- Needed: 300 a year, to close the filling neck of a spirit lamp by hand.
- Datum: the neck's flat top, on its axis. The flat is 24.4 mm across outside, and the neck has an M18 × 1 internal thread 7 mm deep.
- Air must enter as the flame uses about 0.25 g of spirit a minute, and leave as the urn warms.
- A vapour tube crosses above. At its lowest setting its underside is 3.5 mm above the datum at 12 mm in front of the axis, and over 10 mm above it on the axis.
- Surroundings: ethanol, and the warmth of a flame about 55 mm away.
- It is seen from the front, on a lamp in the style of 1820.

A hand-turned closure under a low tube wants a thin edge and a higher middle. The cap is 24 mm across, just inside the neck's flat. Its edge is 1.8 mm high and knurled for the fingers, and a shallow dome rises to 4 mm at the centre. At the front edge that leaves about 1.7 mm under the tube, so the tube is raised before the cap is unscrewed.

It is turned from brass C360 bar, which cuts a clean thread. The M18 × 1 thread is 5.5 mm long, shorter than the neck's, so the cap seats on its face. A relief 1.5 mm wide under the head lets it seat fully.

A 14 mm hollow, 6.5 mm deep, takes out weight and leaves 1.35 mm of wall at the relief. It also shortens the 1 mm vent in the centre to a 3 mm drilling. The vent is ample for the small flow of air that replaces the spirit.

The part in FreeCAD (millimetres):

```python
"""Filler cap."""

import FreeCAD as App
import Part
from FreeCAD import Vector

NECK_THREAD_D = 18
NECK_PITCH = 1
CAP_D, CAP_EDGE, CAP_RISE = 24, 1.8, 4
CAP_ARC = (CAP_D**2 / 4 + (CAP_RISE - CAP_EDGE) ** 2) / (2 * (CAP_RISE - CAP_EDGE))
CAP_THREAD_L, CAP_HOLLOW_D, CAP_HOLLOW_L, VENT_D = 5.5, 14, 6.5, 1
SHORT_RELIEF = 1.5  # a thread's relief, in pitches


def barrel(d, z0, z1):
    """A cylinder on the z axis."""
    return Part.makeCylinder(d / 2, z1 - z0, Vector(0, 0, z0))


def root_d(d, pitch):
    """Diameter of a thread's relief."""
    return round(d - 1.3 * pitch, 1)


def male_thread(d, pitch, length, relief):
    """A threaded end below z = 0, with its relief and lead-in."""
    chamfer = (d - root_d(d, pitch)) / 2
    lead_in = Part.makeCone(root_d(d, pitch) / 2, d / 2, chamfer, Vector(0, 0, -length))
    thread = barrel(d, chamfer - length, -relief * pitch)
    return lead_in.multiFuse([thread, barrel(root_d(d, pitch), -relief * pitch, 0)])


dome = Part.makeSphere(CAP_ARC, Vector(0, 0, CAP_RISE - CAP_ARC))

cap = (
    barrel(CAP_D, 0, CAP_RISE + 1)  # the edge is knurled
    .common(dome)
    .fuse(male_thread(NECK_THREAD_D, NECK_PITCH, CAP_THREAD_L, SHORT_RELIEF))
    .cut(barrel(CAP_HOLLOW_D, -CAP_THREAD_L, CAP_HOLLOW_L - CAP_THREAD_L))
    .cut(barrel(VENT_D, 0, CAP_RISE + 1))
    .removeSplitter()
)

result = cap
Part.show(result)
```
